Three live 600 V straps enter a steel switch case through one opening in its rear wall, then turn up or down inside. We need an insulating cover for the wall around and behind them, 1,500 a year, indoors, near a switch that arcs.

Take the centre of the opening as datum, x right, z up. The opening is 146 wide and 118 high. The straps pass through it within 45 to either side, from 30 above to 16 below. The tallest then rises to a centreline 157 above.

A rib on the wall ends 79 to the left, and the end wall's flange begins 85 to the right. A standoff 8.7 in diameter leaves the wall at (−68, 134). The wall has a hole for a 4 mm rivet at (−45, 78).

The cover is a flat sheet of GPO-3, a glass polyester laminate that resists tracking and arcs. It is routed from 1.6 mm stock, which needs no tool of its own.

Its window is 120 × 92, smaller than the steel opening, so the laminate hides the cut steel edge by 13 all round. The straps still clear the window by 15 at the sides.

The width of 156 fills the space between rib and flange, with 1 to spare at the rib. The height of 345 reaches 172 above centre, past the tallest strap's centreline, and as far below.

One rivet holds it. The standoff passes through a 9.7 hole, with 0.5 clearance all round, and stops the sheet from swinging about that rivet. Corners have a radius of 5, which a router cuts in one pass.

The model, in build123d:

```python
"""Liner."""

from build123d import *

FRONT = Vector(0, 1, 0)
REAR = -FRONT
CLINCH = 8.7
LINER_RIVET = (913, 0, 314)
SHROUD = Vector(958, 0, 236)
SHROUD_W = 150
SHROUD_H = 122
PAN_SCREWS = [(358, 0, 40), (358, 0, 495), (353, 0, 368), (890, 0, 370)]
LINER_T = 1.6
POLE_PITCH = 115


def shifted(points, *origins):
    return [Vector(origin) + Vector(point) for origin in origins for point in points]


def facing(way, points):
    """Places whose z axis points that way."""
    return [Plane(Vector(point), z_dir=way).location for point in points]


def holes(way, d, points, reach=8):
    """Round holes in the piece being built, to both sides of each point."""
    with Locations(*facing(way, points)):
        Cylinder(d / 2, 2 * reach, mode=Mode.SUBTRACT)


with BuildPart() as liner:
    with BuildSketch(Plane.XZ):
        RectangleRounded(SHROUD_W + 6, 3 * POLE_PITCH, 5)
        RectangleRounded(SHROUD_W - 30, SHROUD_H - 30, 5, mode=Mode.SUBTRACT)
    extrude(amount=-LINER_T)
    holes(REAR, 4.1, shifted([LINER_RIVET], -SHROUD))
    holes(REAR, CLINCH + 1, shifted(PAN_SCREWS[-1:], -SHROUD))

result = liner.part
```
